Two aileron halves meet at a middle hinge, and one part must hold that hinge and both servos inside the wing. The datum is the hinge line midway between the halves, whose ends stand 4.5 mm to each side. The hinge rod is 3 mm. Each servo's axis is 44 mm ahead at the same height, with its arm 42 mm to the side and pointing down. The cases are 30 × 32 × 10 mm with 6 mm ears, begin 4 mm inside the arms, and must come out from below. A 12.7 mm spar runs 80 mm ahead, and the servo cable comes along 67 mm ahead. The aerofoil is 176 mm long and 24 mm thick, with its nose 125 mm ahead of the hinge line and 2.2 mm below it, and skins of 1.2 mm. Each pushrod pulls up to 74 N, and the hinge takes up to 116 N. 120 a year.

Pockets, cable ways and a hinge lug in one piece would take many milling set-ups, so I print it in PA12 powder.

The body is a block 116 mm along the span and 50 mm along the chord, built round an 8 mm rib that is bonded to the spar through a 13 mm hole. Both pockets open downward and give each case 0.1 mm of play. Grooves for the ears stop the servos from moving along the span. The roof over them is 1.9 mm thick, and a recess below takes one cover for both.

The lug is 8 mm wide and 8 mm high, with a 3.2 mm hole for the rod. At 116 N its net section sees 116 / (8 × 4.8) = 3 MPa. A 9 mm hole passes the cable with its plug, and an opening at the middle lets the leads out of both pockets.

The model, in FreeCAD:

```python
"""Servo bay. A rib that holds both aileron servos and the middle hinge.

x runs forward from the leading edge of the wing's root, and z up from the chord line, so the hinge line lies at x = -132, z = 2.2.
y = 0 is midway between the aileron's halves.
"""

import math
import FreeCAD as App
import Part
from FreeCAD import Vector

BOND = 0.18  # bond line between a shell and what stands in it
SEAM = 0.08  # each shell stops this far short of a seam
CUTTER_R = 3.5  # least corner of a routed opening
PILOT = {2.2: 1.7, 2.9: 2.3, 4.2: 3.3}  # holes for tapping screws in nylon
PLUG_WAY = 9  # lets a servo's plug through
JOINT_Y = 620
TIP_Y = 1860
SKIN = 1.2
CAMBER = 0.015
ROOT, TIP = (0, 222, 33), (-8, 166, 22)
SPAR_X = -52
SPAR_Z = 2.2
TIP_SPAR_D = 12.7
RIB_NOSE_X = -30
AILERON_X = -132
WEB_X = -120
HINGE_T = 8
BAY_Y = 1633
BAY_ARM = 42
BAY_HALF = 58
ROD_SEAT = 3.2
LINK_L = 44
SERVO_X, SERVO_Y, SERVO_T, SERVO_EAR, SERVO_EAR_Y = (-23, 7), (4, 36), 10, 6, (10, 12)
COVER_X = (-30, 14)
COVER_Y = (-12, 46)
COVER_SCREW_X = -8
COVER_SCREW_YS = (-8, 41.5)
LEAD_X = 2
POCKET_PLAY = 0.1


def rod(start, way, d, length):
    return Part.makeCylinder(d / 2, length, Vector(*start), Vector(*way))


def slab(xs, ys, zs):
    return Part.makeBox(abs(xs[1] - xs[0]), abs(ys[1] - ys[0]), abs(zs[1] - zs[0]), Vector(min(xs), min(ys), min(zs)))


def closed(points):
    """A curve through the points, its ends joined by a straight line."""
    curve = Part.BSplineCurve()
    curve.interpolate(Points=points, Parameters=[float(k) for k in range(len(points))])
    return Part.Wire([curve.toShape(), Part.LineSegment(points[-1], points[0]).toShape()])


def mirrored(room):
    """The same room across y = 0. Each room is symmetric in y, so a move is enough."""
    return room.translated(Vector(0, -2 * room.CenterOfMass.y, 0))


def foil(section, s):
    """A point of a four-digit aerofoil: s runs from -1 at the trailing edge below, round the nose, to 1 above."""
    nose, chord, thick = section
    u = s * s
    half = 5 * thick * (0.2969 * abs(s) - 0.126 * u - 0.3516 * u ** 2 + 0.2843 * u ** 3 - 0.1036 * u ** 4) + (SKIN + SEAM) * u
    return Vector(nose - u * chord, 0, math.copysign(half, s) + 4 * CAMBER * chord * u * (1 - u))


def foil_run(section, s0, s1, inset, count=24):
    points = []
    for k in range(count + 1):
        s = s0 + (s1 - s0) * k / count
        along = foil(section, s + 1e-4) - foil(section, s - 1e-4)
        along.normalize()
        points.append(foil(section, s) - Vector(along.z, 0, -along.x) * inset)
    return points


def foil_wire(section, inset, end):
    """The outline in the xz plane, cut off at x = end."""
    s = math.sqrt((section[0] - end) / section[1])
    return closed(foil_run(section, -s, s, inset))


def wing_at(y):
    share = max(abs(y) - JOINT_Y, 0) / (TIP_Y - JOINT_Y)
    return tuple(a + (b - a) * share for a, b in zip(ROOT, TIP))


def prism(wire, y0, y1):
    return Part.Face(wire.translated(Vector(0, y0, 0))).extrude(Vector(0, y1 - y0, 0))


def servo_pocket():
    """Room for the case, its ears, the arm and the lead's plug, and the pilot holes of the cover's screws."""
    (x0, x1), (y0, y1), play = SERVO_X, SERVO_Y, POCKET_PLAY
    deep = (-20, SERVO_T / 2 + play)
    return [slab((x0 - play, x1 + play), (y0 - play, y1 + play), deep),
            slab((x0 - SERVO_EAR - 0.3, x1 + SERVO_EAR + 0.3), (SERVO_EAR_Y[0] - play, SERVO_EAR_Y[1] + play), deep),
            slab((-9, 9), (-3, y0), deep),
            slab((LEAD_X - PLUG_WAY / 2, LEAD_X + PLUG_WAY / 2), (y1, y1 + 18), (-SERVO_T / 2, SERVO_T / 2)),
            *(rod((COVER_SCREW_X, y, 2), (0, 0, -1), PILOT[2.2], 10) for y in COVER_SCREW_YS)]


def cover_block(ys, play):
    height = 15
    block = slab((COVER_X[0] - play, COVER_X[1] + play), (ys[0] - play, ys[1] + play), (-SERVO_T / 2 - height, -SERVO_T / 2))
    corners = [e for e in block.Edges if abs(e.BoundBox.ZLength - height) < 0.01]
    return block.makeFillet(CUTTER_R + play, corners)


def rib(y, thick, holes, end):
    """A rib for station y, about y = 0, cut off at x = end: holes (x, z, d)"""
    section = wing_at(abs(y) + thick / 2)
    s = math.sqrt((section[0] - end) / section[1])
    snug, loose = (foil_run(section, -s, s, SKIN + gap) for gap in (BOND, 2 * BOND))
    edge = [a if RIB_NOSE_X < a.x < section[0] - 3 else b for a, b in zip(snug, loose)]  # a tapered skin rests just behind the nose
    body = prism(closed(edge), -thick / 2, thick / 2)
    return body.cut([rod((x, thick, z), (0, -1, 0), d, 2 * thick) for x, z, d in holes])


TIP_HOLES = [(SPAR_X, SPAR_Z, TIP_SPAR_D + 0.3), (-65, SPAR_Z, PLUG_WAY)]  # spar, cable
BAY_SERVO = Vector(AILERON_X + LINK_L, -BAY_ARM, SPAR_Z)
BAY_COVER_YS = (COVER_Y[0], 2 * BAY_ARM - COVER_Y[0])
LUG_H = 8

pocket = [room.translated(BAY_SERVO) for room in servo_pocket()[:-1]]

bay = prism(foil_wire(wing_at(BAY_Y + BAY_HALF), SKIN + BOND, WEB_X - 5), -BAY_HALF, BAY_HALF)
bay = bay.common(slab((WEB_X, -70), (-60, 60), (-20, SPAR_Z + 7)))

r = LUG_H / 2
low, high = Vector(AILERON_X, 0, SPAR_Z - r), Vector(AILERON_X, 0, SPAR_Z + r)
lug_end = Part.Arc(low, Vector(AILERON_X - r, 0, SPAR_Z), high).toShape()
lug_sides = Part.makePolygon([high, Vector(WEB_X + r, 0, SPAR_Z + r), Vector(WEB_X + r, 0, SPAR_Z - r), low])
lug = prism(Part.Wire([lug_end] + lug_sides.Edges), -HINGE_T / 2, HINGE_T / 2)

part = bay.fuse([rib(BAY_Y, HINGE_T, TIP_HOLES, WEB_X + 1), lug]).removeSplitter()
part = part.cut(rod((AILERON_X, 10, SPAR_Z), (0, -1, 0), ROD_SEAT, 20))
for room in pocket + [mirrored(room) for room in pocket] + [cover_block(BAY_COVER_YS, 0.2).translated(BAY_SERVO)]:
    part = part.cut(room)
part = part.cut(slab((-90, -64), (-6, 6), (-10, SPAR_Z + 3)))  # way out for the leads

result = part.removeSplitter()
Part.show(result)
```
